The drone's pusher motor can't reach the threads in its firewall, so something must join the two. Use the motor's shaft line as datum.

Motor: 35 mm across, with a flat base and four M3 threads, two 19 mm apart across and two 25 mm apart upright. Four 7 mm air holes lie on a 12 mm radius at 45°. A retaining ring 6.6 mm across stands 1.5 mm out of the base.

Firewall: 6 mm plywood with a 30 mm bore and four M3 threads, 28 mm apart across and 40 mm upright. It is reached only from behind, and the motor must come off for service.

Full thrust is 21 N toward the firewall, and peak torque 0.7 N m. The motor runs hot. One per aircraft, 3,000 a year.

Heat and vibration rule out plastic here, and the job is flat, so I laser-cut it from 3 mm 6061-T6.

A 37 mm disc backs the whole motor base. Four arms, 9 mm wide, reach the firewall's threads at 24.4 mm radius. Those screws stand clear of the 35 mm motor, so a driver passes beside it and motor and mount come off together. Peak torque puts only 0.7 / (4 × 0.0244) = 7 N on each.

The motor's own screws go in from the other face. Their heads reach 15.9 mm from the axis, beyond the firewall's 15 mm bore radius, so they would hold the mount off the wood. I drill and countersink these four holes at 90° to sink the heads.

A 9.6 mm centre hole clears the retaining ring, and four 6 mm holes line up with the motor's air holes.

The model, in CadQuery:

```python
"""Cross mount."""

import math
import cadquery as cq

MOTOR_D = 35
MOTOR_HOLES = [(9.5, 0), (0, 12.5), (-9.5, 0), (0, -12.5)]  # M3, 19 and 25 apart
MOUNT_THICK, MOUNT_CLEAR, MOUNT_SINK, MOUNT_HOLES = 3, 3.4, 6.8, [(14, 20), (-14, 20), (-14, -20), (14, -20)]


def motor_vents(d):
    return cq.Workplane("XY").polarArray(12, 45, 360, 4).circle(d / 2).extrude(MOUNT_THICK)


plate = cq.Workplane("XY").circle(MOTOR_D / 2 + 1).extrude(MOUNT_THICK)
for x, y in MOUNT_HOLES[:2]:
    arm = (
        cq.Workplane("XY")
        .slot2D(2 * math.hypot(x, y) + 9, 9, math.degrees(math.atan2(y, x)))
        .extrude(MOUNT_THICK)
    )
    plate = plate.union(arm)

plate = (
    plate.edges("|Z")
    .filter(lambda e: 17 < math.hypot(e.Center().x, e.Center().y) < 20 and abs(e.Center().y) > 1)
    .fillet(2)
)

result = (
    plate.cut(motor_vents(6))
    .cut(cq.Workplane("XY").circle(4.8).extrude(MOUNT_THICK))
    .cut(cq.Workplane("XY").pushPoints(MOUNT_HOLES).circle(MOUNT_CLEAR / 2).extrude(MOUNT_THICK))
    .faces(">Z")
    .workplane(origin=(0, 0, MOUNT_THICK))
    .pushPoints(MOTOR_HOLES)
    .cskHole(MOUNT_CLEAR, MOUNT_SINK, 90)
)
```
